- Job: clamp a roller bearing's inner ring on a spindle, and back the rotating washer of a thrust ball bearing.
- Datum: the inner ring's rear face, which is 25 mm inside and about 33 mm outside.
- Spindle: thread M25 × 1 from 1 to 6 mm behind the datum.
- Thrust washer: front face at 7 mm, bore 20 mm, outside 39.8 mm, with its balls on a 30 mm circle.
- Housing bore round it: 41 mm, standing still.
- Load: 6.1 kN passes from the inner ring to the washer, 5 kN of it thrust and 1.1 kN from the roller bearing's cone under side load.
- Turns with the spindle at up to 4,000 rpm, in grease.
- Tightened with a hook spanner that has a 3 mm pin.
- Quantity: 3,000 a year.

Thrust goes straight through this nut from face to face, so flat, parallel faces matter more than strength. On the inner ring's contact, 25 to 33 mm, 6.1 kN gives only about 17 MPa. C45 is enough, turned from bar and ground on both faces, because a face out of parallel would tilt the thrust washer and load its balls unevenly.

The width is 7 mm, the distance between the two bearings. I choose 35 mm for the outside diameter. The supporting face then runs from 25 to 35 mm, with the 30 mm ball circle at its middle, and 3 mm stays free to the housing.

Two radial holes, 3.2 mm wide and 3 mm deep, sit opposite each other for the spanner's pin. They lie at mid-width and so leave both ground faces whole.

CAD program (CadQuery, mm):

```python
"""Spindle nut."""

from math import radians, tan
import cadquery as cq

PIN_HOLE_D, PIN_HOLE_DEPTH = 3.2, 3  # for a hook spanner with a 3 mm pin
BEARING_BORE = 25
NUT_THREAD, NUT_D, NUT_W = BEARING_BORE, 35, 7  # M25x1


def cone_l(large, angle):
    return large / 2 / tan(radians(angle / 2))


def pin_hole(d, z):
    """What the drill takes out of the diameter d for the spanner's pin."""
    outside = d / 2 + PIN_HOLE_DEPTH
    bottom = d / 2 - PIN_HOLE_DEPTH
    return (
        cq.Workplane("XY", origin=(0, 0, z))
        .moveTo(outside, 0)
        .lineTo(outside, PIN_HOLE_D / 2)
        .lineTo(bottom, PIN_HOLE_D / 2)
        .lineTo(bottom - cone_l(PIN_HOLE_D, 118), 0)
        .close()
        .revolve(360, (0, 0, 0), (1, 0, 0))
    )


# clamps the inner ring and backs the thrust washer, with faces ground parallel
nut = cq.Workplane("XY").circle(NUT_D / 2).circle(NUT_THREAD / 2).extrude(NUT_W)
for angle in (0, 180):
    nut = nut.cut(pin_hole(NUT_D, NUT_W / 2).rotate((0, 0, 0), (0, 0, 1), angle))

result = nut
```
